This is the top cover of a delivery robot's head, and it carries the touch screen. Measure in the head's own plane, which slopes 24° down to the front: s runs down the slope, y across, and h square to it from the seam with the body covers. Their zero lies on the robot's middle plane, 1,033 mm above the floor and 6 mm behind the drive wheels' axle. A bracket's roof lies at h -4. It has 8 mm bore grommets at s -54, y ±85 and screw holes at s 163, y ±85, reached from below once the doors are open. The screen's glass is 290 × 190 × 2 mm with 18 mm corners, centred at s 51, its face at h 25.5. The case behind it is 276 × 170 mm, and 0.8 mm tape bonds the glass. Feet on the screen pass a 100 N push straight to the bracket. A camera in a rubber sleeve, 36.35 mm across when free, looks out at s -88. The doors end 945 mm above the floor. On each side the seam leaves h 0 at s 105 and curves down to the doors' top, at s 167 and h -22; it is 0.6 mm wide. Disinfectant wipes are used daily; 3,000 are needed yearly.

Screen and cover should lift off as one unit, so I bond the glass into the cover and hold the cover with two rear pegs and two front screws. The pegs go into the grommets first, and the screws are driven from below.

It is a 3 mm PC-ABS moulding, drawn square to the screen. The glass lies flush in a recess with 0.3 mm of play all round. Under it a 2 mm ledge takes the tape. The opening clears the case by 0.5 mm a side, which leaves a ledge about 7 mm wide at the sides and 10 mm at the ends. The ledge only seals and locates, as the screen's feet take the push.

Chamfers fill the creases inside the flanks, where a sharp corner would crack first. Disinfectants can still craze ordinary PC-ABS, so order a grade that its maker rates for the wipes in use. The 36 mm camera hole squeezes the sleeve and keeps wiping fluid out. The front flank ends 2 mm above the doors.

The part in CadQuery (millimetres):

```python
"""Bezel, as it stands in the robot: x is forward, y to its left, z up from the floor. HEAD is the sloping plane of s, y and h."""

import math
import cadquery as cq

WALL = 3
SEAM = 0.6
DRAFT = 0.6
CORNER_R = WALL / 2
FULL = 4.2  # fullness of the plan's corners: 2 is an ellipse
HULL = [(10, -267, 263, 221), (100, -270, 268, 224), (170, -273, 270, 226), (260, -274, 267, 227), (380, -272, 261, 227), (475, -267, 255, 226),
        (570, -261, 248, 225), (720, -251, 238, 222), (800, -245, 232, 219), (850, -240, 226, 217), (890, -230, 216, 213), (925, -210, 203, 209),
        (975, -174, 175, 201), (1010, -149, 154, 195), (1036, -138, 139, 190), (1060, -132, 125, 184), (1072, -124, 118, 180), (1083, -111, 112, 176),
        (1100, -84, 102, 169)]
DOOR_TOP = 945
BROW_SEAM = [(144, DOOR_TOP), (138, 959), (124, 974)]
HEAD_SLOPE, HEAD_Z = 24, 1033
HEAD = cq.Plane(cq.Vector(0, 0, HEAD_Z),
                cq.Vector(math.cos(math.radians(HEAD_SLOPE)), 0, -math.sin(math.radians(HEAD_SLOPE))),
                cq.Vector(math.sin(math.radians(HEAD_SLOPE)), 0, math.cos(math.radians(HEAD_SLOPE))))
TOP_H, TOP_REAR, TOP_FRONT, TOP_HALF = 25.5, -67, 170, 168
GLASS_S, GLASS_L, GLASS_W, GLASS_R = 51, 190, 290, 18
GLASS_T = 2
SCREEN_CASE = (170, 276)
SCREEN_TAPE = 0.8
LEDGE_T = 2
SKY_S = -88
SKY_D = 36
BRACKET_ROOF = -4
BEZEL_PEGS, BEZEL_SCREWS = [[(s, y) for y in (-85, 85)] for s in (-54, 163)]
BOSS = (5.5, 2.6)
BOSS_DRAFT = 0.5
PEG = (8.3, 6.3)
PEG_L = 4.5
TALL_RIB = 1.1
Z = cq.Vector(0, 0, 1)
FAR = 400


def heading(angle):
    return cq.Vector(math.cos(math.radians(angle)), math.sin(math.radians(angle)), 0)


def tangent(angle):
    return math.tan(math.radians(angle))


def steps(first, last, pitch):
    count = round(abs(last - first) / pitch)
    return [first + (last - first) * k / count for k in range(count + 1)]


def row_at(rows, z):
    """The row at height z, on fair curves through the given rows that never overshoot them."""
    k = max(0, min(len(rows) - 2, sum(r[0] <= z for r in rows) - 1))
    rate = lambda a, i: (rows[a + 1][i] - rows[a][i]) / (rows[a + 1][0] - rows[a][0])

    def slope(a, i):
        p, q = rate(max(a - 1, 0), i), rate(min(a, len(rows) - 2), i)
        return 2 * p * q / (p + q) if p * q > 0 else 0

    h = rows[k + 1][0] - rows[k][0]
    t = (z - rows[k][0]) / h
    return [(1 + 2 * t) * (1 - t) ** 2 * rows[k][i] + t * (1 - t) ** 2 * h * slope(k, i) + t * t * (3 - 2 * t) * rows[k + 1][i] + t * t * (t - 1) * h * slope(k + 1, i)
            for i in range(1, len(rows[0]))]


def full_circle(angle, fullness):
    c, s = math.cos(math.radians(angle)), math.sin(math.radians(angle))
    r = (abs(c) ** fullness + abs(s) ** fullness) ** (-1 / fullness)
    return r * c, r * s


def half_width(x, z):
    rear, front, half = row_at(HULL, z)
    return half * max(1 - abs((2 * x - rear - front) / (front - rear)) ** FULL, 0) ** (1 / FULL)


def beside(points, gap):
    """The run of points moved by gap to its left."""
    moved = []
    for k, (x, z) in enumerate(points):
        (ax, az), (bx, bz) = points[max(k - 1, 0)], points[min(k + 1, len(points) - 1)]
        length = math.hypot(bx - ax, bz - az)
        moved.append((x - gap * (bz - az) / length, z + gap * (bx - ax) / length))
    return moved


def head_point(s, y, h):
    return HEAD.toWorldCoords((s, y, h))


def head_xz(s, h):
    return head_point(s, 0, h).x, head_point(s, 0, h).z


def collar(size=PEG, length=70, draft=DRAFT):
    """A thin tube, drafted inside and out, from its tip at the origin up into the wall."""
    outside, inside = size[0] / 2, size[1] / 2
    growth = length * tangent(draft)
    return (
        cq.Workplane("XZ")
        .polyline([(inside, 0), (outside, 0), (outside + growth, length), (inside - growth, length)])
        .close()
        .revolve(360, (0, 0, 0), (0, 1, 0))
    )


def peg():
    """A hollow peg for the grommet in a sheet's face at the origin, and the two ribs by which it bears on the grommet."""
    body = collar().translate((0, 0, -PEG_L))
    for side in (-1, 1):
        body = body.union(rib(side * (3.8 + 7.8) / 2, 2, 7.8 - 3.8, 60, TALL_RIB))
    return body


def rib(y, h, run, length=40, tip=1.4):
    """A drafted rib whose edge runs along y, standing up into the wall."""
    growth = 2 * length * tangent(DRAFT)
    return (
        cq.Workplane("XY", origin=(0, y, h))
        .rect(tip, run)
        .workplane(offset=length)
        .rect(tip + growth, run + growth)
        .loft(ruled=True)
    )


GAP = SEAM / 2


def hull_cut(h, depth):
    """The hull's outline in the head's plane at h, less depth."""
    points = []
    for angle in steps(0, 360, 7.5)[:-1]:
        way, (inside, outside) = heading(angle), (0, 300)
        for _ in range(24):
            r = (inside + outside) / 2
            p = head_point(GLASS_S + way.x * r * 0.85, way.y * r, h)
            inside, outside = (r, outside) if abs(p.y) < half_width(p.x, p.z) else (inside, r)
        points.append(cq.Vector(GLASS_S + way.x * r * 0.85, way.y * r, h))
    normals = [(b - a).cross(Z).normalized() for a, b in zip(points[-1:] + points, points[1:] + points[:1])]
    return [p - n * depth for p, n in zip(points, normals)]


def bezel_top(h, depth):
    half = (TOP_FRONT - TOP_REAR) / 2
    return [cq.Vector(TOP_REAR + half + u * (half - depth), v * (TOP_HALF - depth), h) for u, v in (full_circle(angle, 5) for angle in steps(0, 360, 7.5)[:-1])]


def glass_plan(margin):
    return window(GLASS_L + 2 * margin, GLASS_W + 2 * margin, GLASS_R + margin)


def screen_plan(margin):
    length, width = (size + 2 * margin for size in SCREEN_CASE)
    return window(length, width)


def skin(rows):
    """A solid through closed curves, one through each row of points."""
    rims = [cq.Wire.assembleEdges([cq.Edge.makeSpline(points, periodic=True, parameters=list(range(len(points) + 1)))]) for points in rows]
    return cq.Workplane(obj=cq.Solid.makeLoft(rims, True))


def upright(plan, z0, z1):
    """A plan about the glass's centre, extruded upward."""
    return cq.Workplane("XY", origin=(GLASS_S, 0, z0)).placeSketch(plan).extrude(z1 - z0)


def window(length, width, radius=8):
    return cq.Sketch().rect(length, width).vertices().fillet(radius)


# The bezel is built in the head's frame (s, y, h)
outer = skin([hull_cut(-30, 0), hull_cut(2, 0), bezel_top(TOP_H, 0)])

foot, crease, crown = hull_cut(-31, WALL + 0.6), hull_cut(1, WALL + 1), bezel_top(TOP_H - WALL, 1)
toward = lambda row, other: [p + (q - p).normalized() * CORNER_R for p, q in zip(row, other)]  # chamfers fill both inside corners
inner = skin([foot, toward(crease, foot), toward(crease, crown), toward(crown, crease), bezel_top(TOP_H - WALL, 1 + CORNER_R)])

bed = TOP_H - GLASS_T - SCREEN_TAPE  # the ledge that the screen's glass is bonded to
ledge = upright(glass_plan(GAP + LEDGE_T), bed - LEDGE_T, TOP_H + 10)
recess = upright(glass_plan(GAP), bed, TOP_H + 10).faces("<Z").edges().fillet(LEDGE_T / 2)
opening = upright(screen_plan(0.5), bed - 6, TOP_H + 10)

# The room under the bezel, less the ledge with a fillet round its foot, the screw bosses and the pegs
room = inner.cut(ledge).faces(">Z").edges("%LINE or %CIRCLE").fillet(LEDGE_T / 2)
for s, y in BEZEL_SCREWS:
    room = room.cut(collar(BOSS, 70, BOSS_DRAFT).translate((s, y, BRACKET_ROOF)))
for s, y in BEZEL_PEGS:
    room = room.cut(peg().translate((s, y, BRACKET_ROOF)))

# The cover's outline, with room for the bosses that stand out past its rim
sill = DOOR_TOP + 2
brow = beside(BROW_SEAM, -GAP)
keep = (
    cq.Workplane("XZ")
    .moveTo(*head_xz(-FAR, GAP))
    .lineTo(*head_xz(105, GAP))
    .spline([brow[2], brow[1], (BROW_SEAM[0][0] + GAP, sill)], includeCurrent=True)
    .lineTo(FAR, sill)
    .lineTo(FAR, 1200)
    .lineTo(-FAR, 1300)
    .close()
    .extrude(FAR, both=True)
    .translate((0, 0, -HEAD_Z))
    .rotate((0, 0, 0), (0, 1, 0), -HEAD_SLOPE)
)
for places, tip in ((BEZEL_SCREWS, BRACKET_ROOF), (BEZEL_PEGS, BRACKET_ROOF - PEG_L)):
    keep = keep.union(cq.Workplane("XY", origin=(0, 0, tip - 2)).pushPoints(places).circle(17 / 2).extrude(22))

sky = cq.Workplane("XY").center(SKY_S, 0).circle(SKY_D / 2).extrude(40)

cover = outer.intersect(keep).cut(room).cut(recess).cut(opening).cut(sky)

result = cover.rotate((0, 0, 0), (0, 1, 0), HEAD_SLOPE).translate((0, 0, HEAD_Z))
```
